A welded box column carries a wheel spindle on its front. This part closes the column's left side and lets a fitter reach the lift motor's plug inside. Distances run back from the column's front face and up from the floor.

- Front and rear plates: inner faces at 12.7 and 537.3 mm.
- Column's lower edge at 80 mm; underside of its top plate at 1,322.3 mm.
- A base tube is welded to the outside, from 60 to 187 mm up.
- Plug: 165 mm back, 208 mm up, 180 mm in from the column's side. A switch lead ends 23 mm back, 312 mm up.
- A sheet partition stands inside, 215 mm back. Access must stay in front of it.
- The access is closed by a removable cover that overlaps it by 25 mm.
- Load: 2.5 kN down, up to 1,112 mm in front of the front face, while a wheel is being loaded.
- Dusty hall; six a year.

The neighbours set the outline at 524.6 × 1,242.3 mm. I cut it by laser from 9.53 mm S235 plate, which welds to the thicker front and rear plates.

The access opening is 140 × 250 mm with 15 mm corners, from 45 to 185 mm back and 225 to 475 mm up. That keeps it 30 mm ahead of the partition. The cover's lower edge then comes at 200 mm, 13 mm above the base tube. The plug lies just below the opening and is reached downward by hand.

The opening is the weakest section. What is left there has a modulus of about 205,000 mm³. If this wall alone took the load, 2.5 kN × 1.45 m would give 18 MPa, so the opening needs no frame.

Four M6 threads for the cover stand 12 mm above and below the opening. They are tapped after welding, so heat and spatter don't spoil them. The wall is painted with the frame.

The model, in CadQuery:

```python
"""Left wall."""

import cadquery as cq

T10 = 9.53
T13 = 12.7


def grid(xs, ys):
    return [(x, y) for x in xs for y in ys]


def corners(x, y):
    return grid((-x, x), (-y, y))


def shifted(spots, x, y):
    return [(u + x, v + y) for u, v in spots]


COLUMN_BOTTOM = 80
COLUMN_TOP = 1335
COLUMN_DEPTH = 550
LIFT_HATCH, LIFT_HATCH_AT = (140, 250), (115, 350)  # in the left wall, to the plugs of the lift's motor and lower switch
LIFT_HATCH_SCREWS = shifted(corners(LIFT_HATCH[0] / 2 - 15, LIFT_HATCH[1] / 2 + 12), *LIFT_HATCH_AT)


def make_left_wall():
    """x runs back from the column's front face, y up from the floor, and z inward from the wall's outer face."""
    wall = (
        cq.Workplane("XY")
        .moveTo(T13, COLUMN_BOTTOM)
        .lineTo(COLUMN_DEPTH - T13, COLUMN_BOTTOM)
        .lineTo(COLUMN_DEPTH - T13, COLUMN_TOP - T13)
        .lineTo(T13, COLUMN_TOP - T13)
        .close()
        .extrude(T10)
    )
    hatch = (
        cq.Workplane("XY")
        .moveTo(*LIFT_HATCH_AT)
        .rect(*LIFT_HATCH)
        .extrude(T10)
        .edges("|Z")
        .fillet(15)
    )
    screws = cq.Workplane("XY").pushPoints(LIFT_HATCH_SCREWS).circle(6 / 2).extrude(T10)
    return wall.cut(hatch).cut(screws)


result = make_left_wall()
```
